We need one compound gear that serves as both the first and the third reduction in a toy's wheel drive. Two of them turn freely, one behind the other, on a fixed 2 mm steel pin, at a pitch of 6 mm along it.

Each steps down 3:1 or more. Its large wheel is driven by a 10-tooth pinion at 11.5 mm centres in the first place, and by a 12-tooth one at 12 mm in the third. Its small wheel drives a 36-tooth gear at 12 mm centres. All mates are PA6, module 0.5, 20° pressure angle; the pinions are shifted by +0.3 module and the 36-tooth gears by -0.3. From the gear's driven end, its large wheel must mesh within the first 2.4 mm, and its small wheel from 3 to 5.8 mm.

The first gear runs at 2,440 rpm. The third passes 11 N at the small teeth when a wheel is held. Greased once for life. 480,000 a year.

The centres fix the teeth: 36 on the large wheel and 12 on the small one, at module 0.5. Twelve teeth would be undercut at the root, so the small wheel is shifted by +0.3 module and the large one by -0.3; the centres stay standard.

Acetal runs well against the PA6 mates and on a steel pin, and at this number it has to be moulded. At 11 N, over 2.8 mm of shared width and with a form factor of about 0.3, the small teeth see 11 / (2.8 x 0.5 x 0.3) = 26 MPa, which acetal stands for a short stall.

The large wheel is 2.2 mm wide and the whole gear 5.8 mm long, which leaves 0.2 mm between the two gears at the 6 mm pitch. The bore is 2.12 mm with a lead-in at both ends. The gate sits in a well 0.6 mm deep, so its stub can't rub on the neighbour.

CAD program (FreeCAD, mm):

```python
"""Layshaft gear."""

import FreeCAD as App
import Part
from FreeCAD import Vector
from math import acos, cos, degrees, pi, radians, sin, tan

rib_draft = 0.6  # degrees, on ribs, bosses and bores
module = 0.5
small_z = 12
large_z = 36
shift = 0.3
backlash = 0.2
gear_face = 2.2
gear_length = 5.8
pin_d = 2
lead_in = 0.4
gate_r, gate_well_d, gate_sink = 4, 2.4, 0.6  # a gear's pin gate lies in a well, where its vestige can't rub


def polar(r, angle):
    return Vector(r * cos(radians(angle)), r * sin(radians(angle)), 0)


def post(d, z0, z1, at=(0, 0), lean=rib_draft):
    """A round boss or core pin of diameter d at z0, slimmer toward z1."""
    r1 = d / 2 - (z1 - z0) * tan(radians(lean))
    return Part.makeCone(d / 2, r1, z1 - z0, Vector(*at, z0))


def bore(d, z0, z1):
    """The cutters of a plain hole with a lead-in at both ends."""
    r = d / 2
    return [
        Part.makeCylinder(r, z1 - z0, Vector(0, 0, z0)),
        Part.makeCone(r + lead_in, r, lead_in, Vector(0, 0, z0)),
        Part.makeCone(r, r + lead_in, lead_in, Vector(0, 0, z1 - lead_in)),
    ]


def teeth(count, moved, addendum=1):
    """The face of an involute spur gear with a tooth on +x; moved is its profile shift."""
    angle = radians(20)
    pitch_r = module * count / 2
    base, tip, root = pitch_r * cos(angle), pitch_r + module * (addendum + moved), pitch_r - module * (1.25 - moved)
    thickness = module * (pi / 2 + 2 * moved * tan(angle) - backlash / 2)

    def half(r):
        a = acos(min(base / r, 1))
        return degrees(thickness / (2 * pitch_r) + tan(angle) - angle - tan(a) + a)

    flank = [root, (root + tip) / 2, tip]
    edges = []
    for i in range(count):
        mid = 360 * i / count
        up = [polar(r, mid - half(r)) for r in flank]
        down = [polar(r, mid + half(r)) for r in flank[::-1]]
        edges += [
            Part.Arc(*up).toShape(),
            Part.LineSegment(up[2], down[0]).toShape(),
            Part.Arc(*down).toShape(),
            Part.LineSegment(down[2], polar(root, mid + 360 / count - half(root))).toShape(),
        ]
    return Part.Face(Part.Wire(edges))


large = teeth(large_z, -shift)
small = teeth(small_z, shift, 0.9)
length = gear_length
shaft = pin_d

gear = large.extrude(Vector(0, 0, gear_face))
gear = gear.fuse(small.extrude(Vector(0, 0, length))).removeSplitter()
gear = gear.cut(post(gate_well_d, 0, gate_sink, (gate_r, 0)))
for cutter in bore(shaft + 0.12, 0, length):
    gear = gear.cut(cutter)

result = gear
Part.show(result)
```
